Design the lever that turns a piston's push into grip in a small air gripper; 3,000 are needed a year. Datum: pivot axis, x towards the piston, y outwards, z along the pivot.

- Pivot: hardened 3 mm pin, in a slot 8.2 mm wide. A fixed 9 mm post crosses the slot at x = 3, y = −10.2.
- Piston: flat face at y = −0.05, centred on x = 17 in a 12 mm bore. It pushes outwards with up to 90 N.
- Open stop: body surface at y = 4.8, from x = 7 to 10.5.
- Shut at 14.4°. With nothing gripped, the jaw must stop soon after, on a wall at x = 7, before the piston has moved 6 mm.
- Return spring: 6 mm across, along y at x = −6, its end at y = 4.8. It must be guided.
- Rubber pad: 30 x 20 mm, back at y = 7.3, from x = −51 to −21. Four plugs at 13 x 11 mm: necks 3.8 x 1.5 mm, heads 4.6 x 2 mm.
- Knock: 100 N outwards at the pad's middle.

The knock sizes this lever. Its arm is 8 mm wide to run in the slot and 3 mm thick behind the pad, so 100 N at 18.4 mm gives 156 MPa. I mill it from 7075-T6, which yields at about 500 MPa, and hard anodise it for the pivot and toe.

The tail arches over the body wall, and its flat underside is the open stop. Its end is a toe of 4 mm radius that rolls and slides on the piston. With the jaw open, the toe's corners lie about 5.5 mm from the bore's axis, clear of the 6 mm wall.

A heel below the pivot has a land angled to lie flat on the wall at 17.5°, when the piston has moved 4.9 mm.

The spring sits in a pocket 6.4 mm across and 8.8 mm deep. This leaves side walls of only 0.8 mm.

The paddle widens to 20 mm. Its four holes are counterbored to leave 1.4 mm, so the 1.5 mm necks let the heads snap out.

The part in CadQuery (millimetres):

```python
"""Jaw."""

from math import acos, atan2, cos, hypot, radians, sin, sqrt, tan
import cadquery as cq

EDGE = 0.3  # chamfer on milled edges and hole mouths
BODY_D = 30
BORE_X = -18
SLOT_FLOOR_X = -28  # the jaws' overtravel stop
PIVOT_X, PIVOT_Y = -35, 10.2
PIN_BEARING_D = 3.08  # 3.05 when hard anodised; the jaw runs on the pin, greased
PAD_L, PAD_W, PAD_T = 30, 20, 5
PAD_CORNER_R = 1
PLUG_PITCH_L, PLUG_PITCH_W = 13, 11
PLUG_NECK_D, PLUG_NECK_L = 3.8, 1.5
PLUG_SPARE = 0.1  # with the pad flat on the paddle, each barb is this far out of its hole
OPEN_GAP = 25
SWING = 17.5  # well past shut, a jaw that meets nothing lands on its heel and keeps its piston in
ARM_T = 8
PADDLE_T = 3
PADDLE_TIP = -51
PADDLE_ROOT = PADDLE_TIP + PAD_L
PADDLE_MID = PADDLE_TIP + PAD_L / 2
PADDLE_FACE = OPEN_GAP / 2 + PAD_T - PIVOT_Y
PADDLE_BACK = PADDLE_FACE + PADDLE_T
PADDLE_BLEND_R = 2
RECESS_D, RECESS_CHAMFER = 5.5, 0.2
RECESS_DEPTH = PADDLE_T - PLUG_NECK_L + PLUG_SPARE
TAIL_END = 20.7
ARCH_Y = BODY_D / 2 - PIVOT_Y  # the tail's underside lands on the body: the opening stop
TOE_R = 4
HEEL_Y, HEEL_LAND = -5.4, 1.8  # a land that lies flat on the slot's floor at full swing
SEAT_FRONT, SEAT_Y = -10.2, -4  # lobe round the spring's pocket
SEAT_X, SEAT_D, SEAT_DEPTH = -6, 6.4, 8.8  # deep enough to guide the spring
PISTON_L = 10
PISTON_HOME = 0.15  # with the jaw open, the piston's inner end lies this far off the gripper's middle
TOE_X, TOE_Y = BORE_X - PIVOT_X, PISTON_HOME + PISTON_L + TOE_R - PIVOT_Y  # centre of the toe's arc
HEEL_X = (SLOT_FLOOR_X - PIVOT_X) / cos(radians(SWING)) + HEEL_Y * tan(radians(SWING))
JAW_CORNERS = [
    (TAIL_END, 3.4, 0.5),
    (17.6, 4.0, 8),
    (9.6, 8.8, 13),
    (-7.3, 6.7, 10),
    (-12.6, PADDLE_BACK, 7),
    (PADDLE_TIP, PADDLE_BACK, 0),
    (PADDLE_TIP, PADDLE_FACE, 0),
    (-15.8, PADDLE_FACE, 3),
    (-13.3, 2.3, 4),
    (SEAT_FRONT, 0.8, 2.2),
    (SEAT_FRONT, SEAT_Y, 0.5),
    (-1.3, SEAT_Y, 2.5),
    (2, HEEL_Y, 3),
    (HEEL_X, HEEL_Y, 0.5),
    (HEEL_X + HEEL_LAND * tan(radians(SWING)), HEEL_Y + HEEL_LAND, 1),
    (4.5, ARCH_Y, 2.2),
    (12.6, ARCH_Y, 2.2),
]


def round_corners(sketch, corners):
    """Fillets the corners (x, y, radius) of the sketch."""
    for x, y, radius in corners:
        if radius:
            sketch = sketch.vertices(cq.selectors.NearestToPointSelector((x, y, 0))).fillet(radius).reset()
    return sketch


def jaw_outline():
    """The jaw seen along its pin."""
    arch_x, arch_y, _ = JAW_CORNERS[-1]
    lean = atan2(arch_y - TOE_Y, arch_x - TOE_X) + acos(TOE_R / hypot(arch_x - TOE_X, arch_y - TOE_Y))
    toe_start = (TOE_X + TOE_R * cos(lean), TOE_Y + TOE_R * sin(lean))
    toe_end = (TAIL_END, TOE_Y - sqrt(TOE_R**2 - (TAIL_END - TOE_X) ** 2))
    outline = (
        cq.Workplane("XY")
        .polyline([toe_end, *[(x, y) for x, y, _ in JAW_CORNERS], toe_start])
        .threePointArc((TOE_X, TOE_Y - TOE_R), toe_end)
        .wire()
    )
    return round_corners(cq.Sketch().face(outline.val()), JAW_CORNERS)


def jaw_back_outline():
    """The jaw seen from its back: a wide paddle on a narrow arm."""
    half = [
        (TAIL_END + 1, ARM_T / 2, 0),
        (PADDLE_ROOT, ARM_T / 2, PADDLE_BLEND_R),
        (PADDLE_ROOT, PAD_W / 2, PAD_CORNER_R),
        (PADDLE_TIP, PAD_W / 2, PAD_CORNER_R),
    ]
    corners = half + [(x, -y, radius) for x, y, radius in reversed(half)]
    points = [(x, y) for x, y, _ in corners]
    return round_corners(cq.Sketch().polygon(points + points[:1]), corners)


along_pin = cq.Workplane("XY").placeSketch(jaw_outline()).extrude(PAD_W, both=True)
from_back = cq.Workplane("XZ").placeSketch(jaw_back_outline()).extrude(PAD_W, both=True)
jaw = (
    along_pin.intersect(from_back)
    .edges()
    .filter(lambda edge: abs(edge.Center().z) > EDGE or edge.Center().x < PADDLE_TIP + EDGE)
    .chamfer(EDGE)
)

# Pivot bearing
for side in (
    cq.Workplane("XY", origin=(0, 0, ARM_T / 2)),
    cq.Workplane("YX", origin=(0, 0, -ARM_T / 2)),
):
    jaw = jaw.copyWorkplane(side).pushPoints([(0, 0)]).cskHole(PIN_BEARING_D, PIN_BEARING_D + 2 * EDGE, 90, ARM_T)

# Recessed holes for the pad's plugs
paddle_back = cq.Workplane("ZX", origin=(PADDLE_MID, PADDLE_BACK, 0))
paddle_face = cq.Workplane("XZ", origin=(PADDLE_MID, PADDLE_FACE, 0))
jaw = (
    jaw.copyWorkplane(paddle_back)
    .rarray(PLUG_PITCH_W, PLUG_PITCH_L, 2, 2)
    .cboreHole(PLUG_NECK_D, RECESS_D, RECESS_DEPTH, PADDLE_T)
    .copyWorkplane(paddle_back)
    .rarray(PLUG_PITCH_W, PLUG_PITCH_L, 2, 2)
    .cskHole(RECESS_D, RECESS_D + 2 * RECESS_CHAMFER, 90, RECESS_DEPTH)
    .copyWorkplane(paddle_face)
    .rarray(PLUG_PITCH_L, PLUG_PITCH_W, 2, 2)
    .cskHole(PLUG_NECK_D, PLUG_NECK_D + 2 * EDGE, 90, PADDLE_T)
)

# Spring pocket
jaw = (
    jaw.copyWorkplane(cq.Workplane("XZ", origin=(SEAT_X, SEAT_Y, 0)))
    .pushPoints([(0, 0)])
    .cskHole(SEAT_D, SEAT_D + 2 * EDGE, 90, SEAT_DEPTH)
)

result = jaw
```
